Shaft for a small servo motor with brake, bevel pinion and resolver. Stations s run rearward from the gear apex, in mm.

- Pinion: 5 mm hexagon hole, s 14 to 17.2; 6 mm bore, then a 0.3 mm shim, to s 25. An M3×10 screw seated at s 9.2 clamps it.
- Bearings: 7 mm bore, s 25 to 31 (located) and 129.2 to 134.2 (floating).
- Brake hub: 9.5 mm bore, s 47 to 54, with a 2 × 2 × 6 mm key. Fixed brake parts ahead of it have a 10.5 mm bore.
- Four magnet rings: 12 mm bore, s 63 to 115, bonded on from the front.
- Fixed board: 12 mm bore, s 123.7 to 125.3.
- Resolver rotor: 4 mm bore, s 138.2 to 151.2, with a flat 1.6 mm off centre from s 144.5; M3 nut behind.
- Loads: 1.07 N m peak, 200 N across the pinion at s 10.7, 6,500 rpm.
- 2,000 a year.

Everything but the rear bearing and the resolver goes on from the front, so the diameters rise toward the rear: 6, 7, 9.5 and 12 mm, up to a 14 mm collar that stops the magnets. Behind it they fall again to 9, 7, 6, 4 and an M3 thread.

The step to 9.5 mm at s 31 is also the front bearing's shoulder. The pinion's screw clamps pinion, shim and inner ring against it. The magnet seat is 0.06 mm under 12 mm, for the adhesive.

The worst section is the 6 mm seat where it meets the bearing: 200 N × 14.6 mm gives about 140 MPa, reversing every turn. That calls for heat-treated 42CrMo4. A hexagon 4.97 mm across flats drives the pinion, since a keyseat beside the M3 thread would leave little steel.

It is turned, then keyseat, hexagon and resolver flat are milled. All seats are ground between centres so that they run true together. On a straight M3 hole the grinder's front point would bear on the thread's edge, and on a flat rear end the other would find no seat. So the mouth of the front M3 hole has a 60° countersink 3.6 mm across, and the rear end a 60° centre 1.7 mm across. Each leaves over 0.3 mm of end face around it. The countersink takes 0.5 mm of the 4.9 mm of thread that the pinion's screw reaches; 4.4 mm hold it.

The model, in FreeCAD:

```python
"""Rotor shaft. z = 0 is its front end, at s 14.3; z runs rearward."""

import math

import FreeCAD as App
import Part
from FreeCAD import Vector

EDGE, LEAD_IN = 0.3, 0.5
SLIP = 0.03
BOND = 0.06
BEARING_FIT = 0.01
FRONT_BEARING_AT, BRAKE_AT, STACK_AT, REAR_BEARING_AT, RESOLVER_AT = 25, 31, 63, 129.2, 138.2
FRONT_BEARING = (7, 19, 6)
REAR_BEARING = (7, 17, 5)
KEY_W = 2
KEY_L = 6
KEYSEAT_DEPTH = 1.2
PINION_BORE = 6
HEX_AF = 5
HEX_END = 17.5
PINION_THREAD_L = 6
BRAKE_L = 13
AIR_GAP = 0.12
PLATE_T = 2.5
LINING_T = 0.6
HUB_L = 7
HUB_BORE = 9.5
ARMATURE_AT = BRAKE_AT + BRAKE_L + AIR_GAP
DISC_AT = ARMATURE_AT + PLATE_T + LINING_T
HUB_AT = DISC_AT - 0.2
SHEET_T = 0.5
SHEETS = 104
STACK_L = SHEETS * SHEET_T
CORE_D, COLLAR_ROTOR_D, COLLAR_ROTOR_L, SHOULDER_D, RESOLVER_STEP_D = 12, 14, 2.5, 9, 6
ROTOR_AT, ROTOR_END, NUT_D = 14.3, 155.5, 3
RESOLVER_ROTOR = (4, 11, 13)
RESOLVER_FLAT_R = 1.6
RESOLVER_FLAT_AT = 144
FRONT_CENTRE_D, REAR_CENTRE_D = 3.6, 1.7   # 60 degree centres, for grinding
CENTRE_DRILL = (0.8, 1.5)   # diameter, depth: clears the point in the rear centre, and ends behind the nut


def polygon_face(points):
    return Part.Face(Part.makePolygon(points + points[:1]))


def turned(section):
    """A half section revolved about z."""
    return section.revolve(Vector(0, 0, 0), Vector(0, 0, 1), 360)


def chamfered(outline):
    """The corner points of a turned outline, its chamfers worked in."""
    points = [Vector(p[0] / 2, 0, p[1]) for p in outline]
    face = Vector(-1, 0, 0)
    line, corners = [points[0] + face, *points, points[-1] + face], []
    for before, at, after, given in zip(line, line[1:], line[2:], outline):
        corners += [at + (to - at).normalize() * given[2] for to in (before, after)] if len(given) > 2 else [at]
    return corners


def half_section(outside):
    """The face that is revolved about z to give a turned piece."""
    outer = chamfered(outside)
    return polygon_face(outer + [Vector(0, 0, outer[-1].z), Vector(0, 0, outer[0].z)])


def drilled(d, depth, z=0, way=-1, thread=None):
    """Half section of a blind hole with its drill point, from z along way; thread: (diameter, length)."""
    steps = [(thread[0] / 2, 0), (thread[0] / 2, thread[1]), (d / 2, thread[1])] if thread else [(d / 2, 0)]
    return polygon_face([Vector(r, 0, z + way * h) for r, h in [(0, 0), *steps, (d / 2, depth), (0, depth + 0.3 * d)]])


PITCH = {2.5: 0.45, 3: 0.5, 4: 0.7, 8: 1.25}


def drill_depth(d, length):
    return length + 2 * PITCH[d]


def tapped_hole(d, length):
    """A blind tapped hole, upward from z = 0."""
    return turned(drilled(d - PITCH[d], drill_depth(d, length), way=1, thread=(d, length)))


def keyseat(shaft_d, z):
    """A closed keyseat on the +x side of a shaft, its middle at z."""
    x, r = shaft_d / 2 - KEYSEAT_DEPTH, KEY_W / 2
    low, high = z - KEY_L / 2 + r, z + KEY_L / 2 - r
    a, b, c, d = Vector(x, -r, low), Vector(x, -r, high), Vector(x, r, high), Vector(x, r, low)
    outline = Part.Wire([
        Part.LineSegment(a, b).toShape(),
        Part.Arc(b, Vector(x, 0, high + r), c).toShape(),
        Part.LineSegment(c, d).toShape(),
        Part.Arc(d, Vector(x, 0, low - r), a).toShape(),
    ])
    return Part.Face(outline)


def from_station(station, outline):
    return [(p[0], p[1] - station, *p[2:]) for p in outline]


JOURNAL_D, MAGNETS_END = FRONT_BEARING[0] + BEARING_FIT / 2, STACK_AT + STACK_L
NUT_AT = RESOLVER_AT + RESOLVER_ROTOR[2]
ROTOR_SHAFT = from_station(ROTOR_AT, [
    (PINION_BORE - BEARING_FIT, ROTOR_AT), (PINION_BORE - BEARING_FIT, FRONT_BEARING_AT + 0.3), (JOURNAL_D, FRONT_BEARING_AT + 0.3, 0.2), (JOURNAL_D, BRAKE_AT),
    (HUB_BORE - SLIP, BRAKE_AT, 0.1), (HUB_BORE - SLIP, HUB_AT + HUB_L), (CORE_D - BOND, HUB_AT + HUB_L, EDGE), (CORE_D - BOND, MAGNETS_END),
    (COLLAR_ROTOR_D, MAGNETS_END), (COLLAR_ROTOR_D, MAGNETS_END + COLLAR_ROTOR_L, EDGE), (SHOULDER_D, MAGNETS_END + COLLAR_ROTOR_L), (SHOULDER_D, REAR_BEARING_AT),
    (JOURNAL_D, REAR_BEARING_AT), (JOURNAL_D, REAR_BEARING_AT + REAR_BEARING[2] + LEAD_IN, EDGE), (RESOLVER_STEP_D, REAR_BEARING_AT + REAR_BEARING[2] + LEAD_IN),
    (RESOLVER_STEP_D, RESOLVER_AT), (RESOLVER_ROTOR[0] - BEARING_FIT, RESOLVER_AT), (RESOLVER_ROTOR[0] - BEARING_FIT, NUT_AT - 1, 0.2), (NUT_D, NUT_AT - 1), (NUT_D, ROTOR_END, EDGE)])
HUB_KEY_AT = HUB_AT + HUB_L / 2


def shaft_hexagon():
    r = (HEX_AF - SLIP) / 2 / math.cos(math.radians(30))
    return polygon_face([Vector(r * math.cos(math.radians(a)), r * math.sin(math.radians(a)), 0) for a in range(0, 360, 60)])


p = turned(half_section(ROTOR_SHAFT))

hex_l = HEX_END - ROTOR_AT
p = p.cut(Part.makeCylinder(PINION_BORE, hex_l).cut(shaft_hexagon().extrude(Vector(0, 0, hex_l))))
p = p.makeChamfer(EDGE, [e for e in p.Edges if e.CenterOfMass.z < 0.001])

p = p.cut(tapped_hole(3, PINION_THREAD_L))
p = p.cut(keyseat(HUB_BORE, HUB_KEY_AT - ROTOR_AT).extrude(Vector(KEY_W, 0, 0)))
p = p.cut(Part.makeBox(CORE_D, CORE_D, CORE_D, Vector(RESOLVER_FLAT_R, -CORE_D / 2, RESOLVER_FLAT_AT - ROTOR_AT)))
for d, z, way in ((FRONT_CENTRE_D, 0, 1), (REAR_CENTRE_D, ROTOR_END - ROTOR_AT, -1)):
    p = p.cut(Part.makeCone(d / 2, 0, d / 2 * 3**0.5, Vector(0, 0, z), Vector(0, 0, way)))
p = p.cut(turned(drilled(*CENTRE_DRILL, ROTOR_END - ROTOR_AT)))

result = p.removeSplitter()
Part.show(result)
```
